In a toy truck's gearbox this wheel turns the drive through a right angle and passes it on. It spins on a fixed 3 mm steel pin between two walls 11 mm apart; heights are from the inner wall.

- Driven 3:1 by a 10-tooth pinion, module 0.5, 20 degrees, shift +0.3, tip 6 mm. Its axis crosses the pin's at height 9.3 mm, and its teeth are full from 7.1 to 11.2 mm out from the pin.
- The 2 mm motor shaft ends 4.5 mm from the pin's axis.
- It drives a 36-tooth gear, module 0.5, shift -0.3, at 3:1; centres 12 mm apart, height 8.15 to 10.15 mm.
- Nothing may pass a radius of 9.1 mm.
- About 2,300 rpm, and up to 5 mN·m.
- Greased, indoors. 100,000 a year.

Two ratios of 3:1 settle the teeth: 30 on the face for the pinion and 12 on a spur for the next gear.

The face teeth stand between radii of 7.5 and 8.65 mm, where the pinion is at full depth. They are 1.2 mm high, and at each radius they have the form of the rack on which the pinion rolls there. Pushed against the inner wall, the wheel still reaches 0.35 mm past the pinion's pitch circle.

The hub is 4.8 mm across and 10.8 mm long, which leaves 0.2 mm of end play. The spur's tip of 7.2 mm clears the motor shaft by 0.9 mm, and its root leaves 0.9 mm of wall round the 3.1 mm bore.

Acetal runs well on a steel pin with a little grease. Face teeth and spur point the same way, so both lie in one mould half and need no side core. The disc behind them is 1.5 mm thick.

The part in FreeCAD (millimetres):

```python
"""Crown wheel. z = 0 is the hub's inner end, which runs against the inner wall. Sizes named _Y run from the gearbox's middle, 0.85 mm short of that wall's face."""

import math
import FreeCAD as App
import Part
from FreeCAD import Vector

MODULE, PRESSURE_ANGLE, SHIFT, BACKLASH = 0.5, 20, 0.3, 0.04
MOTOR_TEETH = 10
CROWN_TEETH = 30
SMALL_TEETH = 12
CROWN_BORE = 3.1
GEAR_W = 2
GEAR_HUB_D = 4.8
END_PLAY = 0.2
MOTOR_Y = 10.15
MESH_DEPTH = 0.4
CROWN_TIP_Y = MOTOR_Y - MODULE * MOTOR_TEETH / 2 + MESH_DEPTH
CROWN_Y, CROWN_DISC_Y, CROWN_ROOT_Y, CROWN_END_Y = 0.9, CROWN_TIP_Y - 2.7, CROWN_TIP_Y - 1.2, 11.7
CROWN_R0, CROWN_R1 = 7.5, 8.7
SECOND_Y = 9


def turned(profile):
    """A body of revolution about z, from (r, z) points."""
    points = [Vector(r, 0, z) for r, z in profile]
    face = Part.Face(Part.makePolygon(points + points[:1]))
    return face.revolve(Vector(0, 0, 0), Vector(0, 0, 1), 360)


def tooth_thickness(teeth, shift, r):
    """The angle, in radians, that an involute tooth takes up at radius r."""
    alpha = math.radians(PRESSURE_ANGLE)
    pitch_r = MODULE * teeth / 2
    there = math.acos(min(pitch_r * math.cos(alpha) / r, 1))
    at_pitch = MODULE * (math.pi / 2 + 2 * shift * math.tan(alpha)) - BACKLASH
    return at_pitch / pitch_r + 2 * (math.tan(alpha) - alpha - math.tan(there) + there)


def gear_outline(teeth, shift):
    """A spur gear with a tooth on +x. Pinions have their tips cut back to keep a land; wheels have theirs raised, to keep a tooth in mesh when the play is taken up."""
    pitch_r = MODULE * teeth / 2
    base, root = pitch_r * math.cos(math.radians(PRESSURE_ANGLE)), pitch_r + MODULE * (shift - 1.35)
    tip = pitch_r + MODULE * (shift + (0.9 if shift > 0 else 1.1))
    half = lambda r: tooth_thickness(teeth, shift, r) / 2
    at = lambda r, angle: Vector(r * math.cos(angle), r * math.sin(angle), 0)
    step = 2 * math.pi / teeth
    edges = []
    for k in range(teeth):
        a, b = [[at(r, k * step + way * half(r)) for r in (root, base, (base + tip) / 2, tip)] for way in (-1, 1)]
        edges += [
            Part.LineSegment(a[0], a[1]).toShape(),
            Part.Arc(a[1], a[2], a[3]).toShape(),
            Part.LineSegment(a[3], b[3]).toShape(),
            Part.Arc(b[3], b[2], b[1]).toShape(),
            Part.LineSegment(b[1], b[0]).toShape(),
            Part.LineSegment(b[0], at(root, (k + 1) * step - half(root))).toShape(),
        ]
    return Part.Face(Part.Wire(edges))


def gear_bore(z0, z1, d, lead):
    return turned([(0, z0), (d / 2 + lead, z0), (d / 2, z0 + lead), (d / 2, z1 - lead), (d / 2 + lead, z1), (0, z1)])


def face_teeth(count, sections):
    """Teeth that stand on a face, lofted through sections (radius, root z, root width, tip z, tip width)."""
    wires = []
    for r, root, root_w, tip, tip_w in sections:
        points = [Vector(r, -root_w / 2, root), Vector(r, root_w / 2, root), Vector(r, tip_w / 2, tip), Vector(r, -tip_w / 2, tip)]
        wires.append(Part.makePolygon(points + points[:1]))
    tooth = Part.makeLoft(wires, True, True)
    return [tooth.rotated(Vector(0, 0, 0), Vector(0, 0, 1), k * 360 / count) for k in range(count)]


root, tip = CROWN_ROOT_Y - CROWN_Y, CROWN_TIP_Y - CROWN_Y
sections = []
for r in (CROWN_R0, CROWN_R1 - 0.05):  # at each radius the teeth are the rack that the pinion rolls on there
    rolling = r * MOTOR_TEETH / CROWN_TEETH
    flank = 2 * math.tan(math.acos(MODULE * MOTOR_TEETH / 2 * math.cos(math.radians(PRESSURE_ANGLE)) / rolling))
    width = rolling * (2 * math.pi / MOTOR_TEETH - tooth_thickness(MOTOR_TEETH, SHIFT, rolling)) - 2 * BACKLASH
    level = MOTOR_Y - rolling - CROWN_Y
    sections.append((r, root, width + flank * (level - root), tip, width - flank * (tip - level)))

hub = Part.makeCylinder(GEAR_HUB_D / 2, CROWN_END_Y - CROWN_Y)
hub = hub.makeChamfer(0.3, [e for e in hub.Edges if isinstance(e.Curve, Part.Circle)])  # leads the hub in between the two walls
disc_z = CROWN_DISC_Y - CROWN_Y
disc = Part.makeCylinder(CROWN_R1 + 0.05, root - disc_z, Vector(0, 0, disc_z))
pinion = gear_outline(SMALL_TEETH, SHIFT).extrude(Vector(0, 0, SECOND_Y + GEAR_W + END_PLAY - CROWN_Y - root))
pinion.translate(Vector(0, 0, root))

crown = hub.multiFuse([disc, pinion] + face_teeth(CROWN_TEETH, sections)).removeSplitter()
crown = crown.cut(gear_bore(0, CROWN_END_Y - CROWN_Y, CROWN_BORE, 0.1))

result = crown
Part.show(result)
```
